The left wall of a bicycle shed meets a roof that falls 4.3° to the front, and a rail must join them. Measure along the slope from the roof's middle (front negative), down from the roof's underside, and inward from the wall's outer plane.

- Wall: thin ribbed sheet, lands 10.3 inward, top edge 43 down, ten tapping screws 51 down, evenly spaced from -901 to +904.
- Ends: the back of the header over the doors stands at -943, and the rear wall's sheet at +948 beside the rail's foot.
- Roof: its last flat land is centred 6 mm outside the wall's outer plane, with screws at ±60, ±500 and ±932.
- Beam brackets: on the inner side, screws at ±50 and ±70, 51 down.
- Door post and rear corner post: on the outer plane, one screw each, at -927, 35 down, and at +932, 26 down.
- The roof's side trim hangs 64 mm outside the wall.
- Wind can lift with 350 N along the rail.

Outdoors under the eave; 20,000 pieces a year.

The roof's last land lies outside the wall, so the rail's top flange has to turn outward; an inward flange would leave those six screws in air. It is 30 mm wide and stays well inside the trim.

From there a face drops 42 mm in the wall's outer plane and takes the two post screws. A ledge then steps in 10.3 mm, just above the wall sheet's edge, and a 16 mm leg goes down behind the lands. Wall screws enter that leg from outside and the beam brackets' screws from inside.

Galvanised strip, 0.8 mm thick, is punched flat and roll-formed, because the section is the same over its whole 1,886 mm. The lift comes in through the six roof screws, about 58 N each, and a thread in this strip holds about 570 N. Ten wall screws pass it on, about 35 N each, so the thin section is enough. All 22 holes are 3 mm pilots, so no nuts are needed behind the rail.

The model, in FreeCAD:

```python
"""Left top rail.

x runs inward from the wall's outer plane, y up from the roof's underside, and z from the roof's middle
to the front, so the brief's depths and its places along the slope change sign here.
"""

from math import cos, radians, sin, tan

import FreeCAD as App
import Part
from FreeCAD import Vector

SKIN = 0.3
FRAME = 0.8  # thickness of the rail's strip, and of the posts
PILOT = 3
PITCH = 100
RIB = 10
LEDGE = RIB + SKIN
WALL_X, DEPTH = 644, 1890  # over the crests
MID_Y = DEPTH / 2
TOP_RAIL_V = (-940, 946)
TOP_W, TOP_FACE, TOP_H, TOP_SCREW = 30, 42, 58, 51  # the flange's width, then depths down from the roof
POST_H = 1540
POST_SCREW = 19
FOOT_SCREW_Z = 6
JAMB_H = 1388
SLOPE, ROOF_Y, ROOF_Z = 4.3, 940, 1486
ROOF_LAND, EAVES_V, VERGE_V = 650, 932, 500  # the roof's outermost screws go into the side top rails
BEAM_V = 60
CLEAT_RAIL = 10
BEND_IN, BEND_OUT = FRAME, 2 * FRAME


def roof_z(y):
    return ROOF_Z + (y - ROOF_Y) * tan(radians(SLOPE))


def on_rail(y, z):
    """A level point's height and length in the rail, which slopes with the roof and runs to the front."""
    a, dy, dz = radians(SLOPE), y - ROOF_Y, z - ROOF_Z
    return dz * cos(a) - dy * sin(a), -dy * cos(a) - dz * sin(a)


SIDE_LANDS = range(-900, 901, 2 * PITCH)
SIDE_HEAD = [on_rail(MID_Y - u, roof_z(MID_Y - u) - TOP_SCREW) for u in SIDE_LANDS]
POST_HEAD = on_rail(DEPTH + FRAME - POST_SCREW, POST_H - 10)
JAMB_HEAD = on_rail(POST_SCREW - FRAME, JAMB_H - FOOT_SCREW_Z)
CLEAT_RAIL_SCREWS = [(-TOP_SCREW, v + d) for v in (-BEAM_V, BEAM_V) for d in (-CLEAT_RAIL, CLEAT_RAIL)]
ROOF_SCREWS = [(WALL_X - ROOF_LAND, s * v) for v in (BEAM_V, VERGE_V, EAVES_V) for s in (-1, 1)]


def lines(*points):
    return Part.makePolygon([Vector(x, y, -TOP_RAIL_V[1]) for x, y in points]).Edges


def bend(centre, radius, start):
    """A quarter circle, anticlockwise from the start angle."""
    return Part.makeCircle(radius, Vector(*centre, -TOP_RAIL_V[1]), Vector(0, 0, 1), start, start + 90)


# centres of the three bends, from the flange down
TOP_BEND = (-BEND_IN, -BEND_OUT)
FACE_BEND = (BEND_OUT, BEND_OUT - TOP_FACE)
LEDGE_BEND = (LEDGE - BEND_IN, -TOP_FACE - BEND_IN)

# the flange turns outward, under the roof's last land
profile = [
    *lines((-TOP_W, -FRAME), (-BEND_IN, -FRAME)),
    bend(TOP_BEND, BEND_IN, 0),
    *lines((0, -BEND_OUT), (0, -TOP_FACE + BEND_OUT)),
    bend(FACE_BEND, BEND_OUT, 180),
    *lines((BEND_OUT, -TOP_FACE), (LEDGE - BEND_IN, -TOP_FACE)),
    bend(LEDGE_BEND, BEND_IN, 0),
    *lines(
        (LEDGE, -TOP_FACE - BEND_IN),
        (LEDGE, -TOP_H),
        (LEDGE + FRAME, -TOP_H),
        (LEDGE + FRAME, FRAME - TOP_FACE - BEND_OUT),
    ),
    bend(LEDGE_BEND, BEND_OUT, 0),
    *lines((LEDGE - BEND_IN, FRAME - TOP_FACE), (FRAME + BEND_IN, FRAME - TOP_FACE)),
    bend(FACE_BEND, BEND_IN, 180),
    *lines((FRAME, BEND_OUT - TOP_FACE), (FRAME, -BEND_OUT)),
    bend(TOP_BEND, BEND_OUT, 0),
    *lines((-BEND_IN, 0), (-TOP_W, 0), (-TOP_W, -FRAME)),
]
rail = Part.Face(Part.Wire(profile)).extrude(Vector(0, 0, TOP_RAIL_V[1] - TOP_RAIL_V[0]))

side_holes = [
    Part.makeCylinder(PILOT / 2, 4 * LEDGE, Vector(-2 * LEDGE, y, z), Vector(1, 0, 0))
    for y, z in [*SIDE_HEAD, JAMB_HEAD, POST_HEAD, *CLEAT_RAIL_SCREWS]
]
roof_holes = [
    Part.makeCylinder(PILOT / 2, 4 * FRAME, Vector(x, -2 * FRAME, z), Vector(0, 1, 0))
    for x, z in ROOF_SCREWS
]

result = rail.cut(side_holes).cut(roof_holes)
Part.show(result)
```
